A window pane of 110 by 111 mm sits 2 mm inside the wall of a laboratory instrument, and this part closes the gap all round against draughts and drips. Taking the lower front corner of the wall's 96 by 94 mm opening as datum (back, up), the pane starts at (-7, -8.5), and two 5.5 mm bosses cross the gap at (72, -4.25) and (15, 98.25). Only two M2 screws pull the pane down, so it must close with little force; 2,000 are needed a year.

With only two screws on a thin pane, a solid rubber seal would bow the window between them. Soft foam closes with little force. I use 3 mm sheet in the 2 mm gap, so it is squeezed by a third and still fills the gap if the wall is not quite flat.

The outline follows the pane, and the inside follows the opening with 5 mm corners, so no foam shows from outside. The holes are 5.6 mm, which lets the bosses pass and locate the frame while the pane seats on them. That leaves 1.45 mm of foam on each side of a hole, which is thin but enough, since the boss itself backs it.

One stroke of a steel-rule die cuts outline, window and holes together. The frame is flat and either face may lie on the wall. Turned over, it is the mirror image that the opposite wall needs, so one die serves both walls.

The part in FreeCAD (millimetres):

```python
"""Pane gasket. x runs back and y up; the lower front corner of the wall's opening lies at (45, 205.5), and the middle of the foam's thickness at z = 0."""

import FreeCAD as App
import Part
from FreeCAD import Vector

UP = Vector(0, 0, 1)
PANE = (38, 148, 197, 308)
BORDER = 8.5
GASKET_T = 3
LIGHT, LIGHT_R, PANE_R, PANE_BOSS = (PANE[0] + 7, PANE[1] - 7, PANE[2] + BORDER, PANE[3] - BORDER), 5, 2, 5.5


def prism(start, end, u0, u1, v0, v1, r):
    """Extrudes a rectangle along z from start to end, with its corners rounded."""
    box = Part.makeBox(u1 - u0, v1 - v0, end - start, Vector(u0, v0, start))
    middle = (start + end) / 2
    corners = [e for e in box.Edges if abs(e.CenterOfMass.z - middle) < 1e-4]
    return box.makeFillet(r, corners)


def holes(points, way, d, depth):
    return [Part.makeCylinder(d / 2, depth, Vector(*p), way) for p in points]


PANE_SCREWS = [(117, PANE[2] + BORDER / 2), (60, PANE[3] - BORDER / 2)]


def make_pane_gasket():
    gasket = prism(-GASKET_T / 2, GASKET_T / 2, *PANE, PANE_R)
    gasket = gasket.cut(prism(-GASKET_T, GASKET_T, *LIGHT, LIGHT_R))
    return gasket.cut(holes([(*p, -GASKET_T) for p in PANE_SCREWS], UP, PANE_BOSS + 0.1, 2 * GASKET_T))


result = make_pane_gasket()
Part.show(result)
```
